In each pole of a 630 A transfer switch, two copper blades swing 45° to either side on a common steel shaft. This part drives them, insulates them from the shaft, and backs half of the springs that press them together.

In mm from the shaft's axis and the pole's middle plane (x), blades pointing up z:

- Shaft: hexagon 10, earthed. The blades are to be insulated from it for 800 V and impulses of 12 kV.
- Blades and steel clamps: 26 wide, with round hubs of 36 and 30, bored 20.2, out to x ±12.5. Between the blades lies a load lug, 38 across at the shaft, bored 20.6.
- Springs, left side: four of 33 N, 6 diameter, 5.2 long from x -12.5, 7.5 to each side at z 29 and 40.
- Case: inner walls x ±19.5, with 26.2 mm bearings through 3 mm walls.
- A cover with the other springs closes it from x 12.9; 2.9 mm tapping screws at z 36, 16 to each side.

Contact drag takes 2.6 N m. Arcs burn beside it. 12,000 a year.

Arcs and live copper surround this part, so I compression-mould it in BMC, a glass-filled thermoset that insulates and doesn't melt.

A 20 mm sleeve, in one piece with the left cheek, covers the earthed shaft right across the pole. No joint goes through it, and at least 3.7 mm of BMC remains over the hexagon's corners. Round its right end, though, the gap between sleeve and cover leads from the clamp to the shaft in 9.8 + 3.7 = 13.5 mm. For 12 kV, IEC 60947-1 asks for 14 mm unless an impulse test proves less, so that test must be passed before the mould is cut. Clamps, blades and lug slide onto it from the open right side.

The cheek is 6.4 mm thick. Four pockets, 4.8 mm deep, hold the springs and leave a 1.6 mm floor. Outside, a 26 mm journal turns in the case.

Two walls 6 mm thick stand beside the blades from z 24 to 46, with 0.05 to 0.3 mm of play, so the blades follow the shaft closely. At 35 mm from the axis they push with 2.6 / 0.035 = 74 N. They also hold the cover's screws. Their pilots are 2.6 mm at the mouth, with only some 1.4 mm of wall beside them, and narrow to 2.4, so the thread bites at least 0.15 mm deep all round. Pilots of 2.3 mm, which suit tough thermoplastics, would narrow to 2.1, about the screw's core, and brittle BMC with so thin a wall would be likely to split.

Moulding leaves draft in the hexagon, which would let the carrier rock. A broach opens it to 10.2 mm throughout, so it bears over its whole 44.6 mm.

The model, in build123d:

```python
"""Contact carrier."""

from build123d import *

DRAFT = 0.6  # degrees; the journal has none
PLAY = 0.2
PILOT = 2.6  # at the mouth, for tapping screws 2.9 in brittle BMC
PILOT_DEEP = 9
PITCH = 45
JOURNAL = 26
SLEEVE = 20
HEX = 10
CONTACT_T = 8
TIP_T = 1.25
BLADE_W = 26
BLADE_T = 4
SLIT_W = 4
CLAMP_T = 2
BLADE_X = CONTACT_T / 2 + 2 * TIP_T
CLAMP_X = BLADE_X + BLADE_T + CLAMP_T
CARRIER_X, CARRIER_W, CARRIER_R = (CLAMP_X + 2 * PLAY, 19.3), 38.4, (24, 46)
CARRIER_SCREWS = [(-16, 36), (16, 36)]
SPRING_SPOTS = [(s * (BLADE_W + SLIT_W) / 4, r) for s in (-1, 1) for r in (29, 40)]
CONTACT_SPRING = dict(wire=0.85, outer=6, active_coils=2.5, free_length=7.3, fitted_length=5.2)
SIDE = Plane((0, 0, 0), x_dir=(0, -1, 0), z_dir=(-1, 0, 0))
ADD, CUT = Mode.ADD, Mode.SUBTRACT


def inset(ends, by):
    return ends[0] + by, ends[1] - by


def rect(u, v, r=0):
    """A rectangle between the ends u and v, with corners of radius r."""
    with BuildSketch() as sketch:
        with Locations((sum(u) / 2, sum(v) / 2)):
            Rectangle(abs(u[1] - u[0]), abs(v[1] - v[0]))
        if r:
            fillet(sketch.vertices(), r)
    return sketch.sketch


def discs(dia, *centres):
    with BuildSketch() as sketch:
        with Locations(*(centres or [(0, 0)])):
            Circle(dia / 2)
    return sketch.sketch


def outline(*corners):
    """A polygon; a third number rounds its corner."""
    area = sum(a[0] * b[1] - a[1] * b[0] for a, b in zip(corners, corners[1:] + corners[:1]))
    with BuildSketch() as sketch:
        Polygon(*[c[:2] for c in (corners if area > 0 else corners[::-1])], align=None)
        for u, v, r in (c for c in corners if len(c) == 3):
            fillet(sketch.vertices().sort_by_distance((u, v, 0))[0], r)
    return sketch.sketch


def hexagon(flats):
    with BuildSketch() as sketch:
        RegularPolygon(flats / 2, 6, major_radius=False)
    return sketch.sketch


def prism(plane, sketch, start, end, mode, draft):
    """Extrudes a sketch, or a list of them, between two offsets of the plane. With draft it narrows toward the end."""
    first, way, solids = plane.offset(start), plane.z_dir * (end - start), []
    for face in (f for one in (sketch if isinstance(sketch, list) else [sketch]) for f in one.faces()):
        solid = Solid.extrude(first * face, way)
        sides = [f for f in solid.faces() if abs(f.normal_at().dot(plane.z_dir)) < 0.5]
        solids.append(solid.draft(sides, Plane(first.origin, z_dir=way), draft) if draft else solid)
    add(solids, mode=mode)


def along_x(sketch, start, end, mode=ADD, draft=0):
    prism(SIDE, sketch, -start, -end, mode, draft)


def carrier_plate(side):
    """The cheek of a carrier, with its journal and four spring pockets."""
    inner, outer = (side * x for x in CARRIER_X)
    half = CARRIER_W / 2
    along_x(outline((-half, -half, half - 1), (half, -half, half - 1), (half, CARRIER_R[1], 2), (-half, CARRIER_R[1], 2)), inner, outer, draft=DRAFT)
    along_x(discs(JOURNAL), outer, side * (PITCH / 2 - PLAY))
    along_x(discs(CONTACT_SPRING["outer"] + 0.5, *SPRING_SPOTS), inner, side * (CLAMP_X + CONTACT_SPRING["fitted_length"]), CUT, DRAFT)


broached = True

inner, end = CARRIER_X[0], PITCH / 2 - PLAY
with BuildPart() as carrier:
    carrier_plate(-1)
    along_x([rect((s * (BLADE_W / 2 + 0.05), s * (CARRIER_W / 2 - 0.1)), inset(CARRIER_R, 0.1), 2) for s in (-1, 1)], -inner, inner, draft=DRAFT)  # drive the blades
    along_x(discs(SLEEVE), -inner, end, draft=DRAFT)  # insulates the shaft
    for mouth in (-end, end):
        along_x(hexagon(HEX - 3 * PLAY), -inner, mouth, CUT, -DRAFT)
    if broached:
        along_x(hexagon(HEX + PLAY), -end, end, CUT)  # bears on the shaft over its whole length
    along_x(discs(PILOT, *CARRIER_SCREWS), inner, inner - PILOT_DEEP, CUT, DRAFT)

result = carrier.part
```
